Four push keys of a toy act on small switches, and this part must stop each key before a child's 70 N push reaches its switch, which closes at 0.45 mm of travel and may be overrun to 1 mm at most. Taking the middle of the key row as origin, on the plane of two shell bosses' tips: the keys are centred at x = ±10.85 and ±32.55, and the backs of their flanges (20.8 x 12.6 mm, hollow over the middle 15.7 x 6.9) rest 4.2 mm in front; a rubber pad of 15 x 6.2 mm in each hollow reaches back to 2.9 mm in front, where it lies on its switch; the two bosses stand at x = ±32.55, 9.5 mm up; two more, 5.6 mm across, stand at x = ±21.7, 10.6 mm down, with tips 2.5 mm behind; a circuit board to be carried on these two has its face 5.1 mm behind, with a 6 x 6 mm switch reaching 8 mm forward at each key. The bosses take 2.6 mm screws, the shell leaves 100 mm of width at the keys but only 58 mm at 15 mm below them, and 50,000 are needed a year.

A key can be stopped only on its flange, round the hollow. I run two rails along the whole row, 10.4 mm apart and 1.3 mm thick at the tip. They stand 3.5 mm in front of the bosses' plane, so each flange lands after 4.2 - 3.5 = 0.7 mm: past the switching point and, as long as the frame does not bend, 0.3 mm inside the limit.

The rails rise from a 2 mm plate, which they stiffen, with cross ribs between the keys and at both ends. At the rails' height, the two end ribs would run into the rubber pads of the outer keys, by 0.7 mm in width and 0.6 mm in depth at rest. So these two stand only 1.3 mm in front of the bosses' plane, which clears the pads by 0.6 mm even at 1 mm of travel. Windows of 8.2 x 7.2 mm clear the switches. The plate is 84 mm wide and steps in below, where the shell narrows.

The push pulls the frame off its bosses, so six screws hold it. The two bosses at x = ±21.7 enter sockets 2.5 mm deep, which locate the frame. Short pillars behind the sockets carry the board, and the same two screws clamp both.

It is moulded in ABS, with rails, sockets and pillars all along the draw. Bending between the screws under 70 N remains to be tested. A sum shows that screws in the four given bosses alone would not do: plate and rails have a second moment of about 80 mm⁴, ABS a modulus of 2300 MPa, and those screws a mean span of 54 mm. On an inner key, 16 mm from one end of that span, 70 N would bend the frame by 0.19 mm if the screws hold its ends rigidly and by 0.89 mm if they let them turn, where 0.3 mm is left.

So the frame has two more screws at x = 0, 9.5 mm up and 10.6 mm down. I ask the shell's designer for two new bosses there, 5.6 mm across, for the same 2.6 mm screws and with tips on the bosses' plane. The spans shrink to 27 mm and the bending on an inner key to about 0.15 mm, even if the ends turn, which makes 0.85 mm of travel. A landing at 0.9 mm would leave only 0.1 mm for it.

On an outer key, the lower rail overhangs its last screw by 10.85 mm. If it carried its half of the push alone, on half the second moment, it would bend by 0.49 mm. The upper rail has a screw 4.3 mm above it. If this screw holds the rail still, the key's middle moves by half of that, which makes 0.94 mm of travel. If the frame tilts about the screw, the lower rail takes 70 x 9.5 / 14.7 = 45 N and bends by 0.63 mm, and the key's middle moves by 0.63 x 9.5 / 14.7 = 0.41 mm. That makes 1.11 mm of travel, past the limit, unless the plate's own stiffness against twisting helps enough. So the limit may be missed there, and the test must include the outer keys.

The model, in CadQuery:

```python
"""Key frame. The mode keys' stop: their flanges land on its rails, and six screws lead the push into the front shell, past switches and board.

x runs along the row of keys, y to the rear and z up. The brief's origin, the middle of the key row on the plane of the bosses' tips, lies at (0, -22.6, 45.2) here."""

import math
import cadquery as cq

WALL = 2.4  # of the shell in front of the keys
TRIM_WALL = 2  # of the frame's plate
DRAFT, POST_DRAFT = 0.6, 1  # of ribs and pockets, and of round bosses
PLAY = 0.15  # a side, between two mouldings
LEAD_IN = 0.4  # at the sockets' mouths
FAR = 150
CHEST_Y = -30.7
MODE_Z = 45.2
MODE_PITCH = 21.7
MODE_X = [(k - 1.5) * MODE_PITCH for k in range(4)]
MODE_FLANGE = (20.8, 12.6, 1.2)
MODE_PLAY = 0.3
MODE_Y = CHEST_Y + WALL + MODE_PLAY
MODE_STOP = 0.7  # a key closes its switch at 0.45 and lands on the key frame here; its pad gives the rest, and passes on 15 N at most
FRAME_Y, FRAME_W, FRAME_Z, FRAME_FOOT_W = -22.6, 84, (30, 38.4, 57.7), 53
FRAME_RAIL, FRAME_WINDOW, FRAME_PILLAR = (10.4, 1.3), (8.2, 7.2), (8.4, 2.5)  # span and thickness; round a switch; diameter and depth of socket
FRAME_END_RIB = 1.3  # height of the two end ribs, which stay clear of the outer keys' pads
FRAME_SCREWS = [(x, 54.7) for x in (MODE_X[0], 0, MODE_X[-1])] + [(0, 34.6)]  # the middle two halve the span; beside the lower one, the frame shares the main board's screws
MAIN_Y = -17.5
MAIN_SCREWS = [(-21.7, 34.6), (21.7, 34.6), (-34, 77), (34, 77)]
CLEAR = 2.9
BOSS_D = 5.6
FRONT, REAR = -1, 1


def tan(degrees):
    return math.tan(math.radians(degrees))


def facing(side, x=0, y=0, z=0):
    """A sketch plane that looks to the front or the rear, with its own y upward."""
    return cq.Plane(origin=(x, y, z), xDir=(-side, 0, 0), normal=(0, side, 0))


def cone(plane, d, length, draft=POST_DRAFT):
    """A round post that starts on the plane with diameter d and widens by the draft."""
    return cq.Workplane(obj=cq.Solid.makeCone(d / 2, d / 2 + length * tan(draft), length, plane.origin, plane.zDir))


def block(plane, w, h, length, draft=DRAFT):
    """A rib that starts on the plane, w by h, and widens by the draft."""
    more = 2 * length * tan(draft)
    return cq.Workplane(plane).rect(w, h).workplane(offset=length).rect(w + more, h + more).loft(ruled=True)


def eye(plane, d, depth):
    """A hole with a lead-in in the face that lies on the plane, and the room in front of it."""
    r, mouth = d / 2, d / 2 + 1.5 * LEAD_IN
    profile = [(0, -depth), (r, -depth), (r, -LEAD_IN), (mouth, LEAD_IN / 2), (mouth, FAR), (0, FAR)]
    body = cq.Workplane("XZ").polyline(profile).close().revolve(360, (0, 0), (0, 1))
    return cq.Workplane(obj=body.val().moved(cq.Location(plane)))


(low, step, top), (span, t), stop = FRAME_Z, FRAME_RAIL, MODE_Y + MODE_FLANGE[2] + MODE_STOP
right = [(FRAME_FOOT_W / 2, low), (FRAME_FOOT_W / 2 + 4, step), (FRAME_W / 2, step), (FRAME_W / 2, top)]

plate = (
    cq.Workplane(facing(REAR, 0, FRAME_Y))
    .polyline(right + [(-x, z) for x, z in right[::-1]])
    .close()
    .extrude(TRIM_WALL)
    .edges("|Y")
    .fillet(1)
)
windows = (
    cq.Workplane(facing(REAR, 0, FRAME_Y))
    .pushPoints([(x, MODE_Z) for x in MODE_X])
    .rect(*FRAME_WINDOW)
    .extrude(TRIM_WALL)
    .edges("|Y")
    .fillet(0.8)
)
frame = plate.cut(windows)

for s in (1, -1):
    frame = frame.union(block(facing(REAR, 0, stop, MODE_Z + s * span / 2), FRAME_W - 1, t, FRAME_Y - stop))
for x in (0, MODE_PITCH, -MODE_PITCH):
    frame = frame.union(block(facing(REAR, x, stop, MODE_Z), t, span, FRAME_Y - stop))
for x in (FRAME_W / 2 - 2, 2 - FRAME_W / 2):
    frame = frame.union(block(facing(REAR, x, FRAME_Y - FRAME_END_RIB, MODE_Z), t, span, FRAME_END_RIB))

for x, z in MAIN_SCREWS[:2]:
    frame = frame.union(cone(facing(FRONT, x, MAIN_Y, z), FRAME_PILLAR[0], MAIN_Y - FRAME_Y - TRIM_WALL))
for x, z in MAIN_SCREWS[:2]:
    frame = frame.cut(eye(facing(FRONT, x, FRAME_Y, z), BOSS_D + 2 * PLAY, FRAME_PILLAR[1]))

screws = (
    cq.Workplane(facing(REAR, 0, FRAME_Y))
    .pushPoints(MAIN_SCREWS[:2] + FRAME_SCREWS)
    .circle(CLEAR / 2)
    .extrude(MAIN_Y - FRAME_Y)
)
result = frame.cut(screws)
```
